- The rail hangs on two lifting rods and holds a dust mop, which slides out sideways for washing.
- Datum: the rods' lower end faces z = 0; x along the mop from its middle.
- Rods: 9.4 mm, at x = ±178, tapped M5 from below.
- Mop carrier: a T-shaped head 22 mm wide and 2.5 thick, from z = −14 to −11.5, on a neck 12 mm wide. Its plate, 60 mm wide, has its top at z = −19.5. The neck is open along its middle, 7.2 mm wide.
- Detent: an M5 ball plunger at x = −203 reaches down through that opening to a hole in the plate.
- Load: under 1 kg of mop, and some 10 N of drag.
- Above: a plate at z = 16, and round each rod a bush, 13 mm across, whose end at z = 4 stops the rail's rise.
- Dust and damp.
- 2,000 a year.

A slot of constant section, 450 mm long, is a natural extrusion. I use 6063-T6, saw it, drill it and anodise it, so the mop slides on a hard surface.

The roof is 5 mm thick, enough for the plunger's M5 thread and for two 5.5 mm holes at the rods. Their screws go in from below. The slot's mouth is 12.6 mm wide, which passes their 9.5 mm heads and leaves the neck 0.3 mm a side.

Under the roof is a chamber 3.6 mm high for the screw heads, which are 2.75. Two inner ledges separate it from the track below, so the carrier can't rise against the heads. The track is 2.95 mm high for a 2.5 mm head, loose enough to slide with some dust in it. Its lower lips hold the head by 4.7 mm on each side.

CAD program (CadQuery, mm):

```python
"""Mop rail. Its top, on which the rods' end faces sit, is at z = 47 here; the brief calls that z = 0."""

import cadquery as cq

CLEARANCE = {2.9: 3.4, 3: 3.4, 3.9: 4.5, 4: 4.5, 5: 5.5, 6: 6.6, 8: 8.4}
MOP_RAIL_Z = 47
MOP_RAIL_T = 5
MOP_RAIL_HALF = 225
MOP_ROD_X = 178
DETENT_X = -203


def symmetric(half):
    return half + [(-y, z) for y, z in half[::-1]]


MOP_RAIL = symmetric([(14.5, MOP_RAIL_Z), (14.5, 30), (6.3, 30), (6.3, 32.95), (11.5, 32.95), (11.5, 35.9), (8, 35.9), (8, 38.4), (11.5, 38.4), (11.5, MOP_RAIL_Z - MOP_RAIL_T)])

result = (
    cq.Workplane("YZ")
    .polyline(MOP_RAIL)
    .close()
    .extrude(MOP_RAIL_HALF, both=True)
    .faces(">Z")
    .workplane(origin=(0, 0, MOP_RAIL_Z))
    .pushPoints([(MOP_ROD_X, 0), (-MOP_ROD_X, 0)])
    .hole(CLEARANCE[5], MOP_RAIL_T)
    .faces(">Z")
    .workplane(origin=(0, 0, MOP_RAIL_Z))
    .pushPoints([(DETENT_X, 0)])
    .hole(5, MOP_RAIL_T)
)
```
